The first pinion of a servo's gear train sits on the motor shaft. Distances are from the motor's front face.

- Shaft: 1.5 mm, knurled, ending at 4.2 mm. The motor's boss ends at 1.5 mm.
- It drives an acetal wheel: 53 teeth, module 0.3, 20 degrees, profile shift −0.4, axis 9.3 mm away, teeth from 2.5 to 3.7 mm.
- The motor is pushed in with the pinion fitted, through a 5.02 mm hole. A roof stands at 4.5 mm.
- Ratio 5.9:1.
- Worst load: 3.4 mN m at stall on 6 V; about 19,000 rpm unloaded.
- Greased, indoors.
- 100,000 a year.

A ratio of 5.9 on 53 teeth gives nine teeth. So few would have weak roots, so I shift the profile out by 0.4 module, which matches the wheel's −0.4 and keeps the 9.3 mm centres. The tips then measure 3.5 mm across and pass the 5.02 mm hole.

Between bore and tooth root only about 0.35 mm is left. A plastic ring that thin would creep under a press fit and slip, so the pinion is brass: turned and drilled from rod, then hobbed. The 1.45 mm bore is 0.05 mm under the shaft and presses on its knurl, with a 0.15 mm chamfer to start it.

It is 2.4 mm long and sits flush with the shaft's end, from 1.8 to 4.2 mm. That covers the wheel's 1.2 mm face with at least 0.5 mm to spare on either side, clear of boss and roof. The tooth load is only 3.4 / 1.35 = 2.5 N.

The part in FreeCAD (millimetres):

```python
"""Motor pinion. Pressed on the motor's knurled shaft; z = 0 is its end toward the motor, 1.8 mm from the motor's front face"""

import math
import FreeCAD as App
import Part
from FreeCAD import Vector

STAGES = [(0.3, 9, 53, 20, 0.4, 0.07),
          (0.3, 11, 49, 20, 0.4, 0.07), (0.4, 10, 35, 25, 0.2, 0.055), (0.55, 10, 30, 25, 0.15, 0.05)]
TIP_ROOM = 0.09  # between a tip and the round root that it passes
PINION_L = 2.4
PINION_BORE = 1.45
PINION_CHAMFER = 0.15


def polar(radius, degrees, z):
    return Vector(radius * math.cos(math.radians(degrees)), radius * math.sin(math.radians(degrees)), z)


def arc(start, middle, end):
    return Part.Arc(start, middle, end).toShape()


def tip_radius(module, teeth, shift):
    return module * (teeth / 2 + 1 + shift)


def gear_outline(z, module, teeth, pressure_angle, shift, thinning, phase):
    """Involute teeth with fully round roots, at a height; one of them points along phase."""
    pressure, pitch = math.radians(pressure_angle), 360 / teeth
    base, tip = module * teeth / 2 * math.cos(pressure), tip_radius(module, teeth, shift)
    root = tip - 2 * module - TIP_ROOM
    thickness = math.pi / 2 + 2 * shift * math.tan(pressure) - thinning / module

    def half_angle(radius):
        roll = math.acos(base / radius)
        return math.degrees(thickness / teeth + math.tan(pressure) - pressure - math.tan(roll) + roll)

    def round_bottom(radius):
        """How deep the round reaches that touches both flanks of a gap at this radius."""
        gap = math.radians(pitch / 2 - half_angle(radius))
        slope = math.acos(base / radius) + gap
        return radius * (math.cos(gap) - math.sin(gap) * (1 - math.sin(slope)) / math.cos(slope))

    start = max(root, base)
    for _ in range(10):
        start = max(start + root - round_bottom(start), base)

    flank, foot = [start + part * (tip - start) for part in (0, 0.1, 0.3, 0.6, 1)], half_angle(start)
    edges = []
    for k in range(teeth):
        mid = phase + k * pitch
        rising, falling = ([polar(r, mid + side * half_angle(r), z) for r in flank[::-side]] for side in (-1, 1))
        edges += [arc(*rising[:3]), arc(*rising[2:]),
                  arc(rising[-1], polar(tip, mid, z), falling[0]),
                  arc(*falling[:3]), arc(*falling[2:]),
                  arc(falling[-1], polar(root, mid + pitch / 2, z), polar(start, mid + pitch - foot, z))]
    return Part.Face(Part.Wire(edges))


def pinion_outline(z, stage, toward):
    """A stage's pinion, shifted out, with a gap toward its wheel."""
    module, teeth, _, pressure_angle, shift, _ = STAGES[stage]
    return gear_outline(z, module, teeth, pressure_angle, shift, 0, toward + 180 / teeth)


pinion = pinion_outline(0, 0, 90).extrude(Vector(0, 0, PINION_L))
pinion = pinion.cut(Part.makeCylinder(PINION_BORE / 2, PINION_L))
pinion = pinion.cut(Part.makeCone(PINION_BORE / 2 + PINION_CHAMFER, PINION_BORE / 2, PINION_CHAMFER))

result = pinion
Part.show(result)
```
